- Front centre of a humanoid robot's chest shell, between two wings.
- Datum: middle plane; heights z from the hip axis; depths d ahead of the trunk frame's front face.
- Wing edges: 50 mm from the middle from z = 229 to 387, then slanting to 76 mm at z = 414, then up to the top at z = 505. Below z = 229 the wings meet each other.
- The wings' outer facets meet it at corners (x, z, d): (50, 229, 37), (50, 372, 46), (50, 387, 46), (76, 414, 26.5), (76, 437, 18.2), (76, 505, -8). Between them the front's shape is free.
- The frame's neck, 156 mm wide, rises through the shell's top; its front lies at d = -31.
- M3 threads in the frame at x = ±63, z = 255 and 375. The wings' posts come down on the same screws and end at d = 3.
- A camera looks out at z = 392; its lens ends at d = 38. It needs a dark pane, 38 x 33 x 2 mm.
- Light knocks; removed for service.
- 30 a year.

At 30 a year a mould makes no sense, so the panel is printed from nylon powder and painted. The wall is 1.6 mm, folded into flat facets that carry on those of the wings, with a 0.6 mm seam, which widens to 0.85 mm along the slant.

Its screws lie at x = 63, outside its own edge at 50, under the wings. From ribs behind the seam I run four tabs, 3 mm thick, flat on the frame and out under the wings' posts. Each screw then clamps post and tab together, and no screw shows in the panel itself. The wings come off first.

The foremost facet is flat from z = 372 to 412, and the pane sits there, flush. Round it the wall is thickened to 4 mm: 2 mm for the pane's recess, with 0.2 mm of play all round, and a 2 mm ledge that is 3 mm wide for the glue. The camera sees through a 32 x 27 mm opening, with 4 mm between lens and ledge.

The model, in build123d:

```python
"""Chest panel. It faces -y; x = 0 is the middle plane and z = 0 the hip axis, but the frame's front face lies at y = -76, so d = -76 - y."""

import math
from functools import cache
from itertools import combinations
from types import SimpleNamespace as Sizes
from build123d import *

SHOULDER_Z = 494
CLEAR = {2.5: 2.9, 3: 3.4, 4: 4.5, 5: 5.5}  # ISO 273 medium


def gearing(module, ring_teeth, sun_teeth):
    """Two planetary stages in one ring: the pitch diameters of ring and suns, and the ratio."""
    return {"gear_bore": module * ring_teeth, "suns": [module * teeth for teeth in sun_teeth], "ratio": round(math.prod(1 + ring_teeth / teeth for teeth in sun_teeth), 2)}


ARM = Sizes(name="Arm", gears="Arm", large=False, d=80, length=51, cover=11, nose_d=65, nose=5, bolt_circle=73, bolts=6, bolt=3, tie_circle=74, closers=(-75, 75),
            roller=(50, 61), rollers=1, face=5, flange_bore=26, out_circle=36, out=4, pin=5, carrier=7.5,
            gear_d=63, step=9.5, gear_start=10, gear_end=29, keys=(-120, -60, 60, 120), key_d=4, key_z=12.5,
            **gearing(module=0.5, ring_teeth=116, sun_teeth=(16, 22)), planet_gap=1, planet_width=6, rim=2,
            shield_d=66, shield=2.2, boss=12, bearing="6800", shaft_bore=3, grip=0.03, hub_nose=1, rotor_key=(2, 4, 1.2, 1),  # DIN 6885: width, length, depth in shaft and in hub
            stator=(68, 46), stack=8, coils=12, lead=1.2, rotor_bore=38, board_d=52, board_circle=44, socket=(17, 34, 5.5), plug=(13, 5.5), rated=12.5, peak=36, speed=400)
FRAME_IN = 72
PLATE = 6
FRAME_OUT = FRAME_IN + PLATE
FRAME_FRONT = -76
FRAME_TOP = 538
NECK = 45
SHELL, SEAM, CHEST_FRONT, CHEST_BACK, CHEST_BOTTOM, CHEST_TOP = 1.6, 0.6, -122, 112, 209, 505
CHEST = [(76, -68, CHEST_TOP), (134, -62, 466), (133, -58, 375), (119, -82, 309), (98, -90, CHEST_BOTTOM), (50, -112, CHEST_BOTTOM),
         (50, CHEST_FRONT, 387), (50, CHEST_FRONT, 372), (26, CHEST_FRONT, 412), (26, -99, 462),
         (76, 0, CHEST_TOP), (136, 0, 466), (143, 0, 395), (121, 0, CHEST_BOTTOM),
         (76, 80, CHEST_TOP), (118, 76, 460), (122, 74, 380), (100, 80, CHEST_BOTTOM), (60, CHEST_BACK, 440), (60, CHEST_BACK, 250), (60, 102, CHEST_BOTTOM)]
PANEL_EDGE = [(76, 520), (76, 414), (50, 387), (50, 229)]
WINDOW = (38, 33)
WINDOW_Z = 392
PANE = 2
WING_BOLTS = [(63, 255), (63, 375)]
TAB = 3


def both_sides(half):
    """A half outline, and its mirror image about the sketch's y axis."""
    return [*half, *[(-c[0], *c[1:]) for c in half[::-1] if c[0]]]


def turning(corners):
    return math.copysign(1, sum(a[0] * b[1] - a[1] * b[0] for a, b in zip(corners, [*corners[1:], corners[0]])))


def outline(corners, r=0):
    """A polygon of corners (x, y) or (x, y, radius); r rounds those without a radius."""
    corners = list(corners)[::int(turning(corners))]
    with BuildSketch() as sketch:
        Polygon(*[c[:2] for c in corners], align=None)
        for c in corners:
            if radius := c[2] if len(c) > 2 else r:
                fillet(sketch.vertices().sort_by_distance((*c[:2], 0))[0], radius)
    return sketch.sketch


def block(x0, x1, y0, y1, r=0):
    return outline([(x0, y0), (x1, y0), (x1, y1), (x0, y1)], r)


def disc(d, centre=(0, 0), bore=0):
    with BuildSketch() as sketch:
        with Locations(centre):
            Circle(d / 2)
            if bore:
                Circle(bore / 2, mode=Mode.SUBTRACT)
    return sketch.sketch


UP = (0, 0, 1)
PLUS_Y = (0, 1, 0)
FRONT, SIDE = Plane.XZ, Plane.YZ  # the first looks toward -y, the second toward +x


def boss(sketch, start, end, plane=Plane.XY, mode=Mode.ADD):
    extrude(plane.offset(start) * sketch, end - start, dir=plane.z_dir, mode=mode)


def pocket(sketch, start, end, plane=Plane.XY):
    boss(sketch, start, end, plane, Mode.SUBTRACT)


def spots(points, level, out=UP):
    """Places on a face that looks toward out, at that coordinate; the points give the two other coordinates in order."""
    k = [abs(v) for v in out].index(1)
    return [Plane((*p[:k], level, *p[k:2]), z_dir=out).location for p in points]


def hole(places, *steps):
    """A stepped hole at each place: (diameter, depth) along its wall, from the mouth inward."""
    wall = outline([(0, 0), *[(d / 2, -depth) for d, depth in steps], (0, -steps[-1][1])])
    cutter = Solid.revolve((Plane.XZ * wall).face(), 360, Axis.Z)
    with Locations(*places):
        add(cutter, mode=Mode.SUBTRACT)


def drill(places, d, depth):
    hole(places, (d, 0), (d, depth))


@cache
def chest_facets():
    """The planes that touch three corners and have all others behind them."""
    points, planes = [Vector(s * x, y, z) for x, y, z in CHEST for s in (-1, 1)], {}
    for a, b, c in combinations(points, 3):
        if (normal := (b - a).cross(c - a)).length > 1:
            normal = normal.normalized() * math.copysign(1, normal.dot(a - Vector(0, 0, 350)))
            if all(normal.dot(p - a) < 1e-6 for p in points):
                planes[tuple(round(v, 5) + 0 for v in normal)] = Plane(a, z_dir=normal)
    return list(planes.values())


@cache
def chest_body(inset=0):
    with BuildPart() as body:
        boss(block(-150, 150, -130, 130), CHEST_BOTTOM - inset, CHEST_TOP + 5)
        for plane in chest_facets():
            if plane.z_dir.Z > -0.99:
                split(bisect_by=plane.offset(-inset), keep=Keep.BOTTOM)
    return body.part


@cache
def chest_skin():
    with BuildPart() as skin:
        add(chest_body())
        add(chest_body(SHELL), mode=Mode.SUBTRACT)
        pocket(block(-FRAME_OUT - 1, FRAME_OUT + 1, -NECK - 2, NECK + 2), SHOULDER_Z - 10, FRAME_TOP)
        pocket(disc(ARM.d + 8, (0, SHOULDER_Z)), -150, 150, SIDE)
    return skin.part


def inside_chest(sketch, start, end, plane):
    """A post that ends within the shell's wall."""
    with BuildPart() as post:
        boss(sketch, start, end, plane)
        add(chest_body(SHELL / 2), mode=Mode.INTERSECT)
    return post.part


def panel_outline(gap):
    return outline(both_sides([(x + gap, z - gap) for x, z in PANEL_EDGE]))


def window_outline(grown=0):
    return block(-WINDOW[0] / 2 - grown, WINDOW[0] / 2 + grown, WINDOW_Z - WINDOW[1] / 2 - grown, WINDOW_Z + WINDOW[1] / 2 + grown, 1)


@cache
def make_chest_panel():
    with BuildPart() as panel:
        add(chest_skin())
        boss(panel_outline(-SEAM / 2), 0, 130, FRONT, Mode.INTERSECT)
        for side, (x, z) in [(side, bolt) for side in (-1, 1) for bolt in WING_BOLTS]:
            add(inside_chest(block(side * 42, side * 46, z - 6, z + 6), -FRAME_FRONT, 130, FRONT))
            boss(block(side * 42, side * (x + 6), z - 6, z + 6), -FRAME_FRONT, TAB - FRAME_FRONT, FRONT)
        drill(spots(both_sides(WING_BOLTS), FRAME_FRONT, PLUS_Y), CLEAR[3], TAB)
        add(inside_chest(window_outline(2.5), -CHEST_FRONT - PANE - 2, 130, FRONT))
        pocket(window_outline(0.2), -CHEST_FRONT - PANE, 130, FRONT)
        pocket(window_outline(-3), 110, 130, FRONT)
    return panel.part


result = make_chest_panel()
```
